Background: the coils of a power transformer are kept under pressure by M16 screws that push down on them from a steel channel above. The channel's lower flange is too thin to thread. Design the piece that gives each screw its thread.

- The flange is mild steel, 12.7 mm thick, with an 18 mm clearance hole. The piece sits on its upper side, inside the channel.
- Each screw pushes down with 20 kN, so the piece is pushed up, away from the flange.
- Measured from the hole's middle: the channel's web is 35 mm away, the flange's edge 28 mm, and a gusset 35 mm to one side.
- An M16 lock nut, 24 mm across flats, is tightened on top.
- Hot oil; nothing may work loose.
- 720 a year.

The load lifts the piece off the flange, so its joint must carry all 20 kN. I weld it all round, and choose mild steel to match the channel.

The diameter is 34.9 mm, a stock bar of 1 3/8 inch used as it comes. Its edge is 110 mm long. With a weld throat of 4 mm the stress is 20,000/(110 × 4) = 45 MPa. The radius of 17.5 mm leaves over 10 mm to the flange's edge and 17 mm to web and gusset, enough for the weld and a torch.

The height is 20 mm, threaded M16 right through, which gives the screw more engagement than its own diameter. The top edge has a 1 mm chamfer, and the flat inside it is 33 mm across, so the lock nut bears fully. Each boss is turned, drilled, tapped and parted from the bar in one chucking.

The model, in build123d:

```python
"""Press boss."""

from build123d import *

PRESS_BOSS_D = 34.925
PRESS_BOSS_H = 20


def outline(points, plane=Plane.XY):
    """A closed sketch through (u, v) corners; (u, v, r) is rounded."""
    with BuildSketch(plane) as sketch:
        turn = sum(a[0] * b[1] - a[1] * b[0] for a, b in zip(points, points[1:] + points[:1]))
        Polygon(*[p[:2] for p in (points if turn > 0 else points[::-1])], align=None)
        for u, v, r in [p for p in points if len(p) == 3]:
            fillet(sketch.vertices().sort_by_distance((u, v, 0))[0], r)
    return sketch.sketch


def turned(profile):
    """A round piece from its (r, z) profile."""
    with BuildPart() as part:
        revolve(outline(profile, Plane.XZ), Axis.Z)
    return part.part


d = PRESS_BOSS_D
h = PRESS_BOSS_H
bore = 16

result = turned([(bore / 2, 0), (d / 2, 0), (d / 2, h - 1), (d / 2 - 1, h), (bore / 2, h)])
```
